At a robot's elbow, six cables wind on a small drum as the joint turns through 254°. The drum stands on a 3 mm steel leg that belongs to the forearm side. Datum: the leg's outer face, on the elbow axis; x to the rear, z up, angles from x toward z.

The leg has M3 threads at (−3, −4.9) and (−12, −4.9), and a 4 mm hole at (10.4, −4.9). It can be reached only from outside, along the axis. From height 4.5 to 30 the drum turns inside a 40 mm bore.

The ribbon lies at heights 37 to 52.6, three 4 mm cables inside three of 5 mm. It is tied at 213°, then runs down inside the drum and out at the leg's end, on the upper side. It needs five cable diameters where it flexes and three at rest. A cover sits at 56.5.

Pull: 15 N. Yearly need: 150.

Screws under a drum are hard to reach, so the piece that bends the cables also lets the driver in. Behind the tie the ribbon turns round a hollow horn of 9.9 mm radius. Its 16.6 mm bore stands right over both M3 threads, and their heads pass through it.

The outside is 38 mm: 1 mm clear in the arm's bore, with the inner cables at 21.1 mm, above their 20 mm limit. The drum is 55 mm high, 1.5 mm under the cover.

The foot is half a disc, 5 mm thick, below the axis only. Above the axis the tube stays open and starts 8 mm off the leg, which is the ribbon's way out. A 3.6 mm peg in the leg's hole sets the angle. The pull tilts the foot with 15 N x 45 mm = 0.68 N m.

It is printed in PA12 powder as one piece and tumbled, because cables slide on it.

The part in build123d (millimetres):

```python
"""J3 drum. Stands on the elbow bracket's leg, with a peg in it and two screws that are driven through the horn. The ribbon leaves its open end above the foot.
The origin lies on the elbow axis and heights run along +y; the leg's outer face is at y = 34."""

import math
from typing import NamedTuple
from build123d import *

PX, NX, PY, NY, PZ, NZ = (Vector(v) for v in ((1, 0, 0), (-1, 0, 0), (0, 1, 0), (0, -1, 0), (0, 0, 1), (0, 0, -1)))
J3_RANGE = (-48, 206)
LEAD_IN = 0.5
PITCH = {2.5: 0.45, 3: 0.5, 4: 0.7, 5: 0.8, 6: 1}  # ISO 261
CLEARANCE = {2.5: 2.7, 3: 3.4, 4: 4.5, 5: 5.5, 6: 6.6, 10: 11}  # ISO 273
DRILL_POINT = 140


def polar(radius, angle, centre=(0, 0)):
    return centre[0] + radius * math.cos(math.radians(angle)), centre[1] + radius * math.sin(math.radians(angle))


POWER_D = 5
ENCODER_D = 4
GRID = 5.2
CABLE_GRIP = 0.2
DRUM_R = 19
DRUM_WALL = 1.6
DRUM_TOP = 89
HORN_R = 10
COIL_BEND, COIL_PLAY, COIL_SPARE, COIL_SHUT = 5 * POWER_D, 0.1, 7, 12  # the last two: degrees that stay on the drum, and the bight's nearest place
TRAY_WALL = 2
TRAY_RESERVE = 2
PEG_D = 3.6
PEG_L = 3
TIE_W = 3.6
TIE_T = 1
TIE_SLOT = 0.3
TRAY_TIE_X = 12
J3_DRUM_SEAT, J3_DRUM_FOOT, J3_DRUM_MOUTH, J3_DRUM_SCREWS, J3_DRUM_PEG = 34, 5, 3, 9, 18
SHEET_T = 3


class Holes(NamedTuple):
    """Equal holes that go in against the way "out". kind: drill, tap (d is the thread), ream or flat (a counterbore)."""
    spots: tuple
    out: Vector
    d: float
    depth: float
    kind: str = "drill"

    @property
    def pilot(self):
        """Diameter and depth of the drill that comes first."""
        if self.kind == "tap":
            return round(self.d - PITCH[self.d], 2), self.depth + 2 * PITCH[self.d]
        return (round(self.d - 0.2, 1), self.depth + 1) if self.kind == "ream" else (self.d, self.depth)


def facing(at, out):
    """The plane at a point that looks toward "out"; its x lies along X, or along Y if it looks along X."""
    return Plane(at, x_dir=PY if abs(out.X) > 0.9 else PX - out * out.X, z_dir=out)


def on_side(y, spots):
    return tuple(Vector(x, y, z) for x, z, *_ in spots)


def spun(points):
    """The solid that a (radius, z) outline sweeps round Z."""
    return Solid.revolve(Face(Wire.make_polygon([(r, 0, z) for r, z in points])), 360, Axis.Z)


def drill(*groups):
    """Cuts holes; threads are plain, at their major diameter."""
    for holes in groups:
        d, depth = holes.pilot
        point = 0 if holes.kind == "flat" else d / 2 / math.tan(math.radians(DRILL_POINT / 2))
        step = [(holes.d / 2, -holes.depth), (d / 2, -holes.depth)] if d != holes.d else []
        cutter = spun([(0, 0), (holes.d / 2, 0), *step, (d / 2, -depth), (0, -depth - point)])
        add([facing(spot, holes.out).location * cutter for spot in holes.spots], mode=Mode.SUBTRACT)


def bends(corners, grow=0):
    """An outline that runs anticlockwise round circles (x, y, radius), like a belt; a negative radius is a hollow. Gives (centre, radius, start, end) of each arc."""
    circles = [((x, y), r + grow) for x, y, r in corners]
    normals = [math.degrees(math.atan2(b[1] - a[1], b[0] - a[0]) - math.acos((ra - rb) / math.dist(a, b))) for (a, ra), (b, rb) in zip(circles, circles[1:] + circles[:1])]
    return [(c, r, normals[k - 1], normals[k - 1] + ((normals[k] - normals[k - 1]) % 360 if r > 0 else -((normals[k - 1] - normals[k]) % 360))) for k, (c, r) in enumerate(circles)]


def outline(corners, grow=0):
    """The face inside such an outline."""
    arcs, edges = bends(corners, grow), []
    for (c, r, a, b), (c2, r2, a2, _) in zip(arcs, arcs[1:] + arcs[:1]):
        edges += [Edge.make_three_point_arc(polar(r, a, c), polar(r, (a + b) / 2, c), polar(r, b, c)), Edge.make_line(polar(r, b, c), polar(r2, a2, c2))]
    return Face(Wire(edges))


def oblong(x0, x1, y0, y1, r):
    return (x0 + r, y0 + r, r), (x1 - r, y0 + r, r), (x1 - r, y1 - r, r), (x0 + r, y1 - r, r)


def barrel(at, way, radius, length, slope=0):
    """A cylinder from a point, or a cone that narrows by the slope."""
    plane = facing(at, way)
    return Solid.make_cone(radius, radius - length * math.tan(math.radians(slope)), length, plane) if slope else Solid.make_cylinder(radius, length, plane)


def side_plane(at, y, way, out):
    """A plane at that y, square to the axis; its x points the given way, in degrees from x toward z."""
    return Plane((at[0], y, at[1]), x_dir=(math.cos(math.radians(way)), 0, math.sin(math.radians(way))), z_dir=out)


LAYER_PITCH, COIL_T = (POWER_D + ENCODER_D) / 2 + COIL_PLAY, POWER_D + ENCODER_D + 3 * COIL_PLAY
COIL_SIDE = POWER_D / 2 + COIL_PLAY
INNER_TURN = DRUM_R + COIL_T - COIL_SIDE
OUTER_TURN = INNER_TURN + TRAY_WALL + COIL_T
WAIST_Z = INNER_TURN - 3 * COIL_BEND
WAIST = (math.ceil(math.sqrt((OUTER_TURN + COIL_BEND) ** 2 - WAIST_Z ** 2)), WAIST_Z)  # the tray narrows round it


class Coil(NamedTuple):
    """The ribbon stands on edge, like a clock spring: one turn along the wall of a tray that is fixed to the arm, a bight that rolls in the tray's bay, and what is wound on a drum on the next link.
    A tray's x runs from the axis along its link, which leans so far below +x. floor and rim: the tray's levels in y. lead: the x at which the ribbon comes alongside the bay"""
    span: tuple
    lean: float
    columns: int
    floor: float
    rim: float
    lead: float
    screws: tuple

    def wrap(self, angle):
        """Degrees of ribbon on the drum at that angle of the joint."""
        return self.span[1] + COIL_SPARE - angle

    def arcs(self, layer, angle, bight):
        """(centre, radius, start, end) of the outer turn, the waist, the bight with its centre at that x, and the inner turn."""
        inset, short = layer * LAYER_PITCH, max(WAIST[0] - bight, 0)
        radius = COIL_BEND + short ** 2 / (8 * COIL_BEND)
        leave = 360 + math.degrees(math.atan2(WAIST[1], WAIST[0]) - math.acos((OUTER_TURN + COIL_BEND) / math.hypot(*WAIST)))
        lift = 270 + math.degrees(math.asin(short / (radius + COIL_BEND)))
        return [((0, 0), OUTER_TURN - inset, 90, leave), (WAIST, -COIL_BEND - inset, leave, lift),
                ((bight, INNER_TURN - radius), radius - inset, lift, 450), ((0, 0), INNER_TURN - inset, 90, 90 + self.wrap(angle))]

    def length(self, layer, angle, bight):
        """From the tray's tie to the drum's."""
        here, total = (TRAY_TIE_X, OUTER_TURN - layer * LAYER_PITCH), 0
        for centre, r, start, end in self.arcs(layer, angle, bight):
            total += math.dist(here, polar(r, start, centre)) + r * math.radians(end - start)
            here = polar(r, end, centre)
        return total

    def bight(self, layer, angle):
        """Where a layer's bight has rolled to; its length stays the same."""
        x = COIL_SHUT
        for _ in range(20):
            x += (self.length(layer, self.span[0], COIL_SHUT) - self.length(layer, angle, x)) / 2
        return x

    @property
    def bay(self):
        """x of the centre of the bay's round end."""
        return round(self.bight(0, self.span[1]) + TRAY_RESERVE)

    @property
    def tie_angle(self):
        """Of the drum's tie, in the drum's link."""
        return 90 + self.wrap(0) - self.lean

    @property
    def horn(self):
        return polar(DRUM_R - HORN_R, self.tie_angle)


J3_COIL = Coil(J3_RANGE, 90, 3, 71, 85.5, 76, ((37, -35), (30, 45)))
J3_DRUM_TAPS = Holes(on_side(J3_DRUM_SEAT, [polar(J3_DRUM_SCREWS / 2, a, J3_COIL.horn) for a in (0, 180)]), PY, 3, SHEET_T + 1.5, "tap")
J3_DRUM_PEG_AT = polar(J3_DRUM_PEG, 0, J3_COIL.horn)


def tie_plane(coil, at, way):
    """At a point in the face of a wall, halfway up the ribbon; x looks through the wall."""
    return Plane(on_side(coil.floor + coil.columns * GRID / 2, [at])[0], x_dir=on_side(0, [polar(1, way)])[0], z_dir=on_side(0, [polar(1, way + 90)])[0])


def drum_tie(coil):
    return tie_plane(coil, polar(DRUM_R, coil.tie_angle), coil.tie_angle + 180)


def tie_loop(coil):
    """The inside of a tie that is drawn tight round the ribbon and a wall."""
    squeeze = COIL_PLAY + CABLE_GRIP
    half = coil.columns * GRID / 2 - squeeze
    return oblong(squeeze - COIL_T, DRUM_WALL, -half, half, POWER_D / 2 - CABLE_GRIP)


def cut_tie_way(plane, coil):
    """A slot under the ribbon and a notch over it, with a flat between them on the wall's back."""
    (x, low, r), _, (_, high, _), _ = tie_loop(coil)
    room = r + TIE_T + TIE_SLOT
    with BuildSketch(plane) as way:
        add(outline(oblong(x - room, DRUM_WALL + TIE_T + TIE_SLOT, low - room, high + 2 * GRID, TIE_T)))
        Rectangle(2 * DRUM_WALL, high - low, mode=Mode.SUBTRACT)
    extrude(way.sketch, TIE_W / 2 + TIE_SLOT, both=True, mode=Mode.SUBTRACT)


def peg(at):
    """It stands out toward -y."""
    return facing(at, NY).location * spun([(0, 0), (PEG_D / 2, 0), (PEG_D / 2, PEG_L - LEAD_IN), (PEG_D / 2 - LEAD_IN, PEG_L), (0, PEG_L)])


def add_drum(coil, foot):
    """A tube that turns in the arm's bore. The ribbon enters it through a gap in its head, round a hollow horn."""
    bore_r, (x, z), sill, horn_foot = DRUM_R - DRUM_WALL, coil.horn, coil.floor - 2 * TIE_T, coil.floor - HORN_R
    add(barrel((0, foot, 0), PY, DRUM_R, DRUM_TOP - foot))
    add(barrel((0, foot, 0), PY, bore_r, DRUM_TOP - foot), mode=Mode.SUBTRACT)
    with BuildSketch(side_plane((0, 0), DRUM_TOP, coil.tie_angle, NY)) as gap:
        Rectangle(2 * DRUM_R, 2 * DRUM_R, align=Align.MIN)
        with Locations((0, DRUM_R)):
            Rectangle(DRUM_WALL, DRUM_R)
    extrude(gap.sketch, DRUM_TOP - sill, mode=Mode.SUBTRACT)
    add(barrel((x, horn_foot, z), PY, HORN_R - COIL_PLAY, DRUM_TOP - horn_foot))
    add(barrel((x, horn_foot, z), PY, HORN_R - COIL_PLAY - DRUM_WALL, DRUM_TOP - horn_foot), mode=Mode.SUBTRACT)
    cut_tie_way(drum_tie(coil), coil)


with BuildPart() as drum:
    add_drum(J3_COIL, J3_DRUM_SEAT + J3_DRUM_FOOT)
    with Locations((0, J3_DRUM_SEAT + J3_DRUM_FOOT, 0)):
        Box(3 * DRUM_R, J3_DRUM_MOUTH, 2 * DRUM_R, align=(Align.CENTER, Align.MIN, Align.MIN), mode=Mode.SUBTRACT)
    add([barrel((0, J3_DRUM_SEAT, 0), PY, DRUM_R, J3_DRUM_FOOT).split(Plane.XY, Keep.BOTTOM), peg(*on_side(J3_DRUM_SEAT, [J3_DRUM_PEG_AT]))])
    drill(Holes(J3_DRUM_TAPS.spots, NY, CLEARANCE[3], J3_DRUM_FOOT, "flat"))

result = drum.part
```
